- Shows one figure, 0 to 9, in a pipette's counter; the same piece serves tens, hundreds and thousands, so 300,000 are needed a year.
- Turns freely and dry on a fixed 10.2 mm hub. Rings are stacked at 6 mm pitch.
- Datum: hub axis, Z 0 at the ring's lower face.
- Driving pinion: axis 9.8 mm from the hub's, module 0.7, eight teeth, profile shift +0.2, tip radius 3.5 mm, teeth from Z 4.8 upward. Each quarter turn of it must advance the figure by one.
- Driven pinion, same axis and teeth: all eight teeth reach Z 1.1, every second one Z 2.1. It must make a quarter turn once per turn of this ring and be locked otherwise.
- Window: a quarter turn from the pinions' axis, clockwise seen from above. The figures rise as the ring turns anticlockwise.
- Forces are only those of turning the next rings.

A quarter turn of the pinion is two teeth, and one figure is a tenth of a turn, so the ring's gear has 20 teeth. With module 0.7 that fits the centre distance: 0.7 x (20 + 8) / 2 = 9.8 mm.

The height is shared out from below: 1.2 mm for one pair of carry teeth, 1.1 mm for the locking rim, 2.4 mm for the figures and 1.2 mm for the gear. That makes 5.9 mm and leaves 0.1 mm to the next ring. The rim is a track of its own, so its one notch doesn't cut into a figure.

A blank face would show nothing, and figures in the wrong place would carry at the wrong one. So the figures 0 to 9 stand 36° apart and rise clockwise seen from above, with the 7 in line with the notch; the carry then falls between 9 and 0. They lie on their sides, tops pointing clockwise, because the thousands ring is the lowest and has to read first, on the left. Each is 3 mm high, where 36° of the face measures 4.7 mm, and 1.6 mm wide on the 2.4 mm track. Laser marking does it, in a grade of acetal made for that, with the ring held by its notch. The program draws the marks 0.05 mm deep to fix their shape and place; they aren't moulded.

Acetal runs dry on the hub, and a multi-cavity mould with the teeth along the pull suits the number. One pin forms the whole 10.4 mm bore, giving 0.1 mm of clearance a side. Between bore and tooth roots 0.9 mm is left. The teeth are thinned by 0.06 mm for backlash, which costs a little alignment at each carry.

CAD program (FreeCAD, mm):

```python
"""Number ring."""

import FreeCAD as App
import Part
from FreeCAD import Vector
from math import acos, cos, pi, radians, sin, tan

PLAY = 0.2
PLACES = 10
RING_PITCH = 6
RING_R = 7.45
FACE_W = 2.4
CARRY_W, LOCK_W, RING_GAP = 1.2, 1.1, 0.1  # 0.5 of end play in all; teeth and rim stay engaged with all of it in one gap
MODULE, THINNING = 0.7, 0.06
RING_GEAR = (20, -0.2, 6.1, RING_R + PLAY / 2)
HUB_D = 10.2
PLACE = 360 / PLACES
CARRY_ANGLE = 180 + PLACE / 2
RING_H, FACE_TOP = RING_PITCH - RING_GAP, CARRY_W + LOCK_W + FACE_W
GEAR_W = RING_H - FACE_TOP
# Figures 0 to 9, marked by laser, not moulded. Strokes: a top, b and c right, d foot, e and f left, g middle
FIGURES = ["abcdef", "bc", "abdeg", "abcdg", "bcfg", "acdfg", "acdefg", "abc", "abcdefg", "abcdfg"]
FIGURE_W, FIGURE_H, STROKE, MARK_DEEP = 1.6, 3, 0.35, 0.05


def tooth(teeth, shift, root, tip):
    """One 20 degree involute tooth along X; each flank is radial to the base circle, then an arc through three of its points."""
    pressure = radians(20)
    base = MODULE * teeth / 2 * cos(pressure)

    def flank(r, side):
        roll = acos(min(base / r, 1))
        half = (pi / 2 + 2 * shift * tan(pressure) - THINNING / MODULE) / teeth + tan(pressure) - pressure - tan(roll) + roll
        return Vector(r * cos(half), side * r * sin(half), 0)

    middle = (2 * base + tip) / 3
    edges = [
        Part.Arc(flank(base, -1), flank(middle, -1), flank(tip, -1)).toShape(),
        Part.Arc(flank(tip, -1), Vector(tip, 0, 0), flank(tip, 1)).toShape(),
        Part.Arc(flank(tip, 1), flank(middle, 1), flank(base, 1)).toShape(),
    ]
    edges += Part.makePolygon([flank(base, 1), flank(root - PLAY, 1), flank(root - PLAY, -1), flank(base, -1)]).Edges
    return Part.Face(Part.Wire(edges))


def toothed(gear, angles, height):
    """A gear's root cylinder with a tooth at each of these angles."""
    axis = Vector(0, 0, 1)
    blank = tooth(*gear).extrude(Vector(0, 0, height))
    teeth = [blank.rotated(Vector(), axis, angle) for angle in angles]
    # the root cylinder's seam lies under the first tooth
    root = Part.makeCylinder(gear[2], height).rotated(Vector(), axis, angles[0])
    return root.multiFuse(teeth)


def make_gaps(angles, height):
    """The spaces between ring teeth at these angles, from the smallest up."""
    gaps = Part.makeCylinder(RING_R + PLAY / 4, height).cut(toothed(RING_GEAR, angles, height))
    return sorted(gaps.Solids, key=lambda gap: gap.Volume)


def make_drum(carries, height):
    """The ring without bore and gear: for each carry a pair of teeth, under a notch in the locking rim."""
    angles = [CARRY_ANGLE + i * 360 / carries + side * 180 / RING_GEAR[0] for i in range(carries) for side in (1, -1)]
    notches = make_gaps(angles, CARRY_W + LOCK_W)[:carries]
    spaces = make_gaps(angles, CARRY_W)[carries:]
    return Part.makeCylinder(RING_R, height).cut(notches + spaces)


def make_figure(digit):
    """One figure's marks, drawn at Y, where the 0 lies, with the top toward X, then turned to its place."""
    far, half = FIGURE_W - STROKE, (FIGURE_H + STROKE) / 2
    middle = FIGURE_H - half
    # each stroke's distance from the figure's foot and left side, its height and its width
    strokes = {
        "a": (FIGURE_H - STROKE, 0, STROKE, FIGURE_W), "g": (middle, 0, STROKE, FIGURE_W), "d": (0, 0, STROKE, FIGURE_W),
        "f": (middle, 0, half, STROKE), "b": (middle, far, half, STROKE),
        "e": (0, 0, half, STROKE), "c": (0, far, half, STROKE),
    }
    corner = Vector(-FIGURE_H / 2, RING_R - 1, FACE_TOP - (FACE_W + FIGURE_W) / 2)
    bars = []
    for name in FIGURES[digit]:
        up, right, high, wide = strokes[name]
        bars.append(Part.makeBox(high, 2, wide, corner + Vector(up, 0, right)))
    skin = Part.makeCylinder(RING_R + PLAY, RING_H).cut(Part.makeCylinder(RING_R - MARK_DEEP, RING_H))
    figure = bars[0].multiFuse(bars[1:]).common(skin)
    return figure.rotated(Vector(), Vector(0, 0, 1), -digit * PLACE)


ring = make_drum(1, RING_H)
gear_angles = [(i + 0.5) * 360 / RING_GEAR[0] for i in range(RING_GEAR[0])]
ring = ring.cut([gap.translated(Vector(0, 0, FACE_TOP)) for gap in make_gaps(gear_angles, GEAR_W)])
# the 7 comes in line with the notch, at CARRY_ANGLE
ring = ring.cut([make_figure(digit) for digit in range(PLACES)])
ring = ring.cut(Part.makeCylinder((HUB_D + PLAY) / 2, RING_H))

result = ring
Part.show(result)
```
